- A thin ball bearing, 110 x 140 x 16, supports one side of a robot's lower arm on a crank. The part must press its outer ring inward, so that the bearing sits against the crank's shoulder without rattling.
- Datum: the bearing's axis and the arm's flat outer face, which is flat out to Ø222.
- The bearing lies in a Ø140 recess and stands 0.5 proud of the face.
- Twelve M6 threads, 12 deep, lie on a circle of Ø196, the first at 15°.
- The crank's Ø110 journal and the inner ring, Ø120, turn inside and must not be touched.
- Push wanted: roughly 500 N, kept up although the stack varies by a few tenths.
- Yearly number: 1,000.

A rigid retainer would either clamp hard or leave a gap, depending on a few tenths. A thin ring that bends keeps pushing, though 0.2 more or less changes the push by 40%, and it is a flat piece: hardened spring-steel strip, 0.8 thick, laser-cut and painted.

The bore is 130. It overlaps the bearing's outer ring by 5 and clears the turning inner ring by 5. The outside is 216, within the arm's flat face. Twelve holes of 6.6 match the threads and spread the clamping evenly.

The free length runs from the recess's edge at radius 70 to the screw heads at 93, so 23. Taken as a strip bent by 0.5, stress is 3 x 210,000 x 0.8 x 0.5 / (2 x 23²) = 240 MPa, low for spring steel. Over the circumference that makes a push of about 0.6 kN.

The ring is cut flat. The bearing bends it on assembly.

CAD program (CadQuery, mm):

```python
"""Spring plate. It presses the support bearing against the crank's shoulder; it is drawn flat, as it is made."""

import cadquery as cq

CLEAR = {3: 3.4, 4: 4.5, 5: 5.5, 6: 6.6, 8: 9, 10: 11, 12: 13, 16: 18.5}

SUPPORT_BEARING = {"bore": 110, "outside": 140, "width": 16}
SPRING_R, SPRING_BOLT_R, SPRING_T = 108, 98, 0.8

result = (
    cq.Workplane("XY")
    .circle(SPRING_R)
    .circle(SUPPORT_BEARING["outside"] / 2 - 5)
    .polarArray(SPRING_BOLT_R, 15, 360, 12)
    .circle(CLEAR[6] / 2)
    .extrude(SPRING_T)
)
```
